- Lower half of a switch box on a valve drive, hosed down, IP65. 3,000 a year.
- Datum: the shaft's axis at the base's underside; x to the right, y to the rear.
- Bracket below: four M6 screws on a 50 mm circle.
- Shaft: 10 mm, in a pressed bush 12 across and 15 long, its flange seated at 17 high.
- Two stacked microswitches: M3 at (7.9, 23.1) and (26.7, 7.4), seat 17 high.
- Terminal strip: M2.5 at (-28, ±24), seat 20.5 high. Earth screw: M4 at (0, 33), 17 high.
- Cable entries: M20 x 1.5, front and rear, at x -46, 13.5 high.
- Lid: lands at 30, with M5 screws at (-62, ±35) and (39.5, ±31).
- A bracket leg stands at x -69.5.

So many seats at different heights would be slow to mill, so the base is die cast in A380, then milled at the cable entries only, drilled, tapped and painted. The earth screw's seat and thread are masked from the paint, which could otherwise leave the box unearthed. The floor is 3 mm and the walls about 4 below the rim, with 2 degrees of draft outside and 3.5 inside.

Keeping the hose out shapes the rest. A 1.5 mm cord lies in a groove 1.2 deep, squeezed by 20%, and the lid's screws stand outside it. All screw holes are blind: the M6 ones, drilled 12 mm deep from below, leave 4 mm under the room.

The cable entries reach below the floor. A trough 20 mm wide joins them and opens upwards, so wires can rise to the terminals. Its outer end faces, 29.5 mm high, would drag in the die if they were cast upright. So they too get 2 degrees, from y ±42.3 at the rim to ±41.3 at the foot, and each casting is then milled flat there at ±41, so that plugs and glands seal.

Posts bring switches, strip and earth screw to their heights, with pads below the floor where the threads need depth. The left lid bosses are cored from below, against thick metal.

The model, in FreeCAD:

```python
"""Box base."""

import math

import FreeCAD as App
import Part
from FreeCAD import Vector

PITCH = {2.5: 0.45, 3: 0.5, 4: 0.7, 5: 0.8, 6: 1, 8: 1.25, 10: 1.5}
DRAFT, CORE_DRAFT = 2, 3.5  # on the outside and the inside of die castings
BOX_R, BOX_LEFT, BOX_HALF, BOX_CORNER = 45, 65, 38, 16
BOX_FLOOR = 13
LIP_FOOT = 27
SEAM = 30
BOX_BOSS, BOX_SCREWS = 12.5, [(-62, -35, 8.5), (-62, 35, 8.5), (39.5, -31, 13.5), (39.5, 31, 13.5)]  # x, y, foot of the boss
PEDESTAL, BOX_CIRCLE = 44, 50  # ISO 5211 F05
ENTRY_X, ENTRY_Z, ENTRY_Y, ENTRY_BOSS, ENTRY, ENTRY_PITCH = -46, 13.5, 41, 26, 20, 1.5
ENTRY_CAST = 42.3  # reach of the entries' end faces at the rim, before they are milled to ENTRY_Y
SHAFT = 10
BOX_INSIDE = 5
BOX_WALL = 3
HUB = 18
HUB_FOOT = 2
HUB_TOP = 17
BOX_THREADS = {2.5: 6.5, 3: 5.5, 4: 6.5, 5: 10.5, 6: 10, ENTRY: 11}
SEAL_INSET = 2.5
CORD_GROOVE = 2.1
CORD_DEEP = 1.2
LOBE_TIP = 13
SWITCH_WAY = 25
SWITCH, SWITCH_HOLES = (27.8, 15.9, 10.3), [(-11.1, 5.15), (11.1, -5.15)]  # V3 microswitch
LEVER_HINGE = (-11.5, 8.2)
LEVER_PEAK = 0.25
LEVER_ARM = 18
LEVER_FACE = 0.9
SWITCH_AT = (
    App.Placement(Vector(0, 0, HUB_TOP + SWITCH[2]), App.Rotation(Vector(0, 0, 1), SWITCH_WAY + 90))
    * App.Placement(Vector(0, 0, 0), App.Rotation(Vector(0, 1, 0), 180))
    * App.Placement(Vector(-LEVER_ARM, -LOBE_TIP - LEVER_FACE, 0), App.Rotation(Vector(0, 0, 1), -LEVER_PEAK))
    * App.Placement(Vector(-LEVER_HINGE[0], -LEVER_HINGE[1], 0), App.Rotation())
)
SWITCH_POSTS = [tuple(SWITCH_AT.multVec(Vector(x, y, 0)))[:2] for x, y in SWITCH_HOLES]
STRIP_X = -28
STRIP_Z = 20.5
POLE_PITCH = 8
EARTH_AT = (0, 33)
STRIP_POSTS = [(STRIP_X, side * 3 * POLE_PITCH) for side in (-1, 1)]


def post(points, d, z0, z1, draft=DRAFT):
    """A boss or cored hole at each point that is d across at z0 and narrows toward z1."""
    high = abs(z1 - z0)
    return [
        Part.makeCone(
            d / 2,
            d / 2 - high * math.tan(math.radians(draft)),
            high,
            Vector(x, y, z0),
            Vector(0, 0, 1 if z1 > z0 else -1),
        )
        for x, y in points
    ]


def outline_wire(outline, z, inset=0):
    """The closed wire at z through the arcs of an outline, moved inward by the inset.

    Each arc is x, y, radius, and the directions of the outward normal at its start and end.
    The radius of a hollow arc is negative. Straight lines bridge the gaps.
    """
    arcs = []
    for x, y, r, start, end in outline:
        r -= inset
        arcs.append(
            [Vector(x + r * math.cos(a), y + r * math.sin(a), z) for a in (start, (start + end) / 2, end)]
        )
    edges = []
    for arc, following in zip(arcs, arcs[1:] + arcs[:1]):
        edges.append(Part.Arc(*arc).toShape())
        if arc[2].distanceToPoint(following[0]) > 1e-6:
            edges.append(Part.LineSegment(arc[2], following[0]).toShape())
    return Part.Wire(edges)


def drafted(outline, z0, z1, draft=DRAFT):
    """A solid with the outline at z0 that narrows toward z1."""
    inset = abs(z1 - z0) * math.tan(math.radians(draft))
    return Part.makeLoft([outline_wire(outline, z0), outline_wire(outline, z1, inset)], True, True)


def rounded(solid, z, r):
    """The solid with a fillet on its edges at z."""
    return solid.makeFillet(r, [e for e in solid.Edges if abs(e.CenterOfMass.z - z) < 0.01])


def tapped(points, down, d, deep, pitch=None):
    """A blind thread down from each point, and its tap drill two pitches further."""
    pitch = pitch or PITCH[d]
    holes = []
    for point in points:
        thread = Part.makeCylinder(d / 2, deep, Vector(*point), down)
        drill = Part.makeCylinder(round(d - pitch, 1) / 2, deep + 2 * pitch, Vector(*point), down)
        holes.append(thread.fuse(drill))
    return holes


def corners(x, y):
    return [(i * x / 2, j * y / 2) for i in (-1, 1) for j in (-1, 1)]


def bolt_circle(d):
    return corners(d / math.sqrt(2), d / math.sqrt(2))


def box_outline(inset):
    # hollow fillets lead from the round end to the straight sides
    neck_y = BOX_HALF + 10
    neck_x = -math.sqrt((BOX_R + 10) ** 2 - neck_y**2)
    neck = math.atan2(neck_y, neck_x)
    x, y = BOX_CORNER - BOX_LEFT, BOX_HALF - BOX_CORNER
    return [
        (0, 0, BOX_R - inset, -neck, neck),
        (neck_x, neck_y, -10 - inset, neck, math.pi / 2),
        (x, y, BOX_CORNER - inset, math.pi / 2, math.pi),
        (x, -y, BOX_CORNER - inset, -math.pi, -math.pi / 2),
        (neck_x, -neck_y, -10 - inset, -math.pi / 2, -neck),
    ]


def box_flange():
    """The outline of the box with the screw bosses, which blend into it with fillets."""
    fillet = 3
    flange = []
    for x, y, r, start, end in box_outline(0):
        for boss_x, boss_y, _ in BOX_SCREWS:
            way = math.atan2(boss_y - y, boss_x - x)
            if not start < way < end:
                continue
            # triangle between the centres of the arc, the boss and the fillet
            far = math.hypot(boss_x - x, boss_y - y)
            a, b = r + fillet, BOX_BOSS / 2 + fillet
            at_arc = math.acos((far**2 + a**2 - b**2) / (2 * far * a))
            at_boss = math.acos((far**2 + b**2 - a**2) / (2 * far * b))
            before, after = way - at_arc, way + at_arc
            boss_start, boss_end = way - math.pi + at_boss, way + math.pi - at_boss
            flange += [
                (x, y, r, start, before),
                (x + a * math.cos(before), y + a * math.sin(before), -fillet, before, boss_start),
                (boss_x, boss_y, BOX_BOSS / 2, boss_start, boss_end),
                (x + a * math.cos(after), y + a * math.sin(after), -fillet, boss_end, after),
            ]
            start = after
        flange.append((x, y, r, start, end))
    return flange


def radial_slot(x, y, share, wide):
    """A radial slot that ends around the point, with its middle at a share of the way out."""
    way = math.atan2(y, x)
    near = 2 * share - 1
    return [
        (x, y, wide / 2, way - math.pi / 2, way + math.pi / 2),
        (near * x, near * y, wide / 2, way + math.pi / 2, way + 3 * math.pi / 2),
    ]


def trough(wide, half, top):
    """The U-shaped channel between the cable entries."""
    lean = (top - ENTRY_Z) * math.tan(math.radians(DRAFT + 1))
    left = Vector(ENTRY_X - wide / 2, -half, ENTRY_Z)
    bottom = Vector(ENTRY_X, -half, ENTRY_Z - wide / 2)
    right = Vector(ENTRY_X + wide / 2, -half, ENTRY_Z)
    top_right = Vector(ENTRY_X + wide / 2 + lean, -half, top)
    top_left = Vector(ENTRY_X - wide / 2 - lean, -half, top)
    profile = Part.Wire(
        [
            Part.Arc(left, bottom, right).toShape(),
            Part.LineSegment(right, top_right).toShape(),
            Part.LineSegment(top_right, top_left).toShape(),
            Part.LineSegment(top_left, left).toShape(),
        ]
    )
    return Part.Face(profile).extrude(Vector(0, 2 * half, 0))


def box_room():
    """The hollow of the base."""
    outline = box_outline(BOX_INSIDE)
    floor = BOX_FLOOR + BOX_WALL
    room = rounded(drafted(outline, SEAM, floor, CORE_DRAFT), floor, 4)
    channel = trough(ENTRY_BOSS - 2 * BOX_WALL, BOX_HALF, SEAM).common(drafted(outline, SEAM, 0, CORE_DRAFT))
    return room.fuse(channel).removeSplitter()


def box_base_casting():
    posts = [*SWITCH_POSTS, EARTH_AT]
    base = rounded(drafted(box_outline(1), LIP_FOOT, BOX_FLOOR), BOX_FLOOR, 8)
    base = base.fuse(drafted(box_flange(), SEAM, LIP_FOOT))
    for x, y, z in BOX_SCREWS:
        base = base.fuse(post([(x, y)], BOX_BOSS - 0.4, LIP_FOOT, z))
        # a rib ties the boss to the wall
        base = base.fuse(drafted(radial_slot(x, y, 0.9, 7), LIP_FOOT, BOX_FLOOR + 3))
    base = base.removeSplitter()
    # the trough's end faces have draft too
    foot = ENTRY_CAST - SEAM * math.tan(math.radians(DRAFT))
    x = ENTRY_X - ENTRY_BOSS
    ends = Part.Face(
        Part.makePolygon(
            [
                Vector(x, -foot, 0),
                Vector(x, foot, 0),
                Vector(x, ENTRY_CAST, SEAM),
                Vector(x, -ENTRY_CAST, SEAM),
                Vector(x, -foot, 0),
            ]
        )
    ).extrude(Vector(2 * ENTRY_BOSS, 0, 0))
    base = base.fuse(trough(ENTRY_BOSS, ENTRY_CAST + 1, SEAM).common(ends))
    base = base.fuse(post([(0, 0)], PEDESTAL, BOX_FLOOR, 0))
    base = base.fuse(post(bolt_circle(BOX_CIRCLE), BOX_BOSS, BOX_FLOOR, 0))
    base = base.removeSplitter()
    for x, y in posts:  # pads under the screw posts
        base = base.fuse(drafted(radial_slot(x, y, 0.85, 10), BOX_FLOOR + 1, BOX_FLOOR + 1 - 6.5, CORE_DRAFT))
    base = base.fuse(post(STRIP_POSTS, 6.5, BOX_FLOOR + 1, BOX_FLOOR - 2, CORE_DRAFT))
    base = base.removeSplitter()
    base = base.cut(box_room())
    for x, y, z in BOX_SCREWS[:2]:
        base = base.cut(post([(x, y)], 5.5, z, z + 6, CORE_DRAFT + 1))  # cored out
    base = base.cut(post([(0, 0)], PEDESTAL - 8, 0, BOX_FLOOR, CORE_DRAFT))
    base = base.removeSplitter()
    base = base.fuse(post([(0, 0)], HUB + 1, BOX_FLOOR, HUB_FOOT, CORE_DRAFT))
    base = base.fuse(post([(0, 0)], HUB + 1, BOX_FLOOR, HUB_TOP, CORE_DRAFT))
    base = base.fuse(post(posts, 8.5, BOX_FLOOR + 1, HUB_TOP, CORE_DRAFT))
    base = base.fuse(post(STRIP_POSTS, 6.5, BOX_FLOOR + 1, STRIP_Z, CORE_DRAFT))
    base = base.removeSplitter()
    outer, inner = [
        Part.Face(outline_wire(box_outline(SEAL_INSET + side * CORD_GROOVE / 2), SEAM)).extrude(
            Vector(0, 0, -CORD_DEEP)
        )
        for side in (-1, 1)
    ]
    return base.cut(outer.cut(inner))


UP, DOWN = Vector(0, 0, 1), Vector(0, 0, -1)

base = box_base_casting()
base = base.cut(Part.makeCylinder((SHAFT + 2) / 2, SEAM))
base = base.cut(tapped([(x, y, 0) for x, y in bolt_circle(BOX_CIRCLE)], UP, 6, BOX_THREADS[6]))
base = base.cut(tapped([(x, y, SEAM) for x, y, _ in BOX_SCREWS], DOWN, 5, BOX_THREADS[5]))
base = base.cut(tapped([(x, y, HUB_TOP) for x, y in SWITCH_POSTS], DOWN, 3, BOX_THREADS[3]))
base = base.cut(tapped([(*EARTH_AT, HUB_TOP)], DOWN, 4, BOX_THREADS[4]))
base = base.cut(tapped([(x, y, STRIP_Z) for x, y in STRIP_POSTS], DOWN, 2.5, BOX_THREADS[2.5]))
for side in (-1, 1):
    wide = ENTRY_BOSS + 2
    y = ENTRY_Y if side > 0 else -ENTRY_Y - 5
    base = base.cut(Part.makeBox(wide, 5, 2 * SEAM, Vector(ENTRY_X - wide / 2, y, ENTRY_Z - SEAM)))  # milled flat
    entry = (ENTRY_X, side * ENTRY_Y, ENTRY_Z)
    base = base.cut(tapped([entry], Vector(0, -side, 0), ENTRY, BOX_THREADS[ENTRY], ENTRY_PITCH))

result = base.removeSplitter()
Part.show(result)
```
